A robot's arm must swing under power but give way when a visitor pulls it. This gear turns the arm's shaft by friction alone. It meshes with a pinion of module 1, 20 degrees, 26 teeth and 10 mm face width, on centres of 48 mm, and runs free on a 16.95 mm journal when it slips. A friction washer of 38 x 17.2 mm bears on each of its faces, pressed by 690 N, with a friction of 0.25 on steel. The arm swings through 80 degrees at 45 degrees/s, and may be pushed to a new position at any time. Indoor use, 300 gears a year.

Centres of 48 mm with a 26-tooth pinion leave 70 teeth for the gear. The arm swings only 80 degrees, but a toothed segment would not do: after each slip the gear stands elsewhere against the arm, so any tooth may come into mesh.

The two faces are the clutch. They slip at 2 x 690 x 0.25 x 14.4 mm = 5 N m, so they are plain and flat, with no hub or keyway. The 17 mm bore runs on the journal with 0.05 mm of play, and one end is chamfered to lead it on.

Slip also limits the tooth load to 5 N m/35 mm = 143 N. With a form factor of about 0.43, an 8 mm wide tooth sees 143/(8 x 0.43) = 42 MPa, low for C45 without hardening. At 8 mm the gear stays within the pinion's 10 mm face.

The blank is turned and bored, hobbed on its bore, and blackened. Blackening is sealed with oil, which would take the friction well below 0.25, so both faces are degreased before the washers go on. So are the shaft's flange and the pressure plate behind the washers, which are blackened too: a loose washer slips on its oilier side. The teeth are thinned slightly for backlash.

The part in build123d (millimetres):

```python
"""Shoulder gear."""

import math
from build123d import *

Z = Vector(0, 0, 1)


def polar(r, angle):
    return (r * math.cos(math.radians(angle)), r * math.sin(math.radians(angle)))


MODULE = 1
GEAR_TEETH = 70
BACKLASH = 0.12
GEAR_T = 8
GEAR_BORE = 17
CUT = Mode.SUBTRACT


def turned(*points, mode=Mode.ADD):
    """Revolves the outline (diameter, z) about z."""
    with BuildSketch(Plane.XZ) as outline:
        Polygon(*[(d / 2, z) for d, z in points], align=None)
    revolve(outline.sketch, Axis.Z, mode=mode)


def gear_outline(teeth):
    """Involute spur gear, 20 degrees, with a tooth on +x."""
    pitch = MODULE * teeth / 2
    base, root, tip = pitch * math.cos(math.radians(20)), pitch - 1.25 * MODULE, pitch + MODULE

    def half(r):
        involute = lambda a: math.tan(a) - a
        return math.degrees((math.pi * MODULE / 2 - BACKLASH) / (2 * pitch) + involute(math.radians(20)) - involute(math.acos(min(base / r, 1))))

    edges = []
    for k in range(teeth):
        turn = 360 * k / teeth
        rise, fall = ([polar(r, turn + s * half(r)) for r in (root, pitch, tip)] for s in (-1, 1))
        edges += [Edge.make_three_point_arc(*rise), Edge.make_line(rise[2], fall[2]), Edge.make_three_point_arc(*fall[::-1]),
                  Edge.make_line(fall[0], polar(root, turn + 360 / teeth - half(root)))]
    return Face(Wire(edges))


with BuildPart() as gear:
    extrude(gear_outline(GEAR_TEETH), GEAR_T, dir=Z)
    turned((0, 0), (GEAR_BORE + 1, 0), (GEAR_BORE, 0.5), (GEAR_BORE, GEAR_T), (0, GEAR_T), mode=CUT)

result = gear.part
```
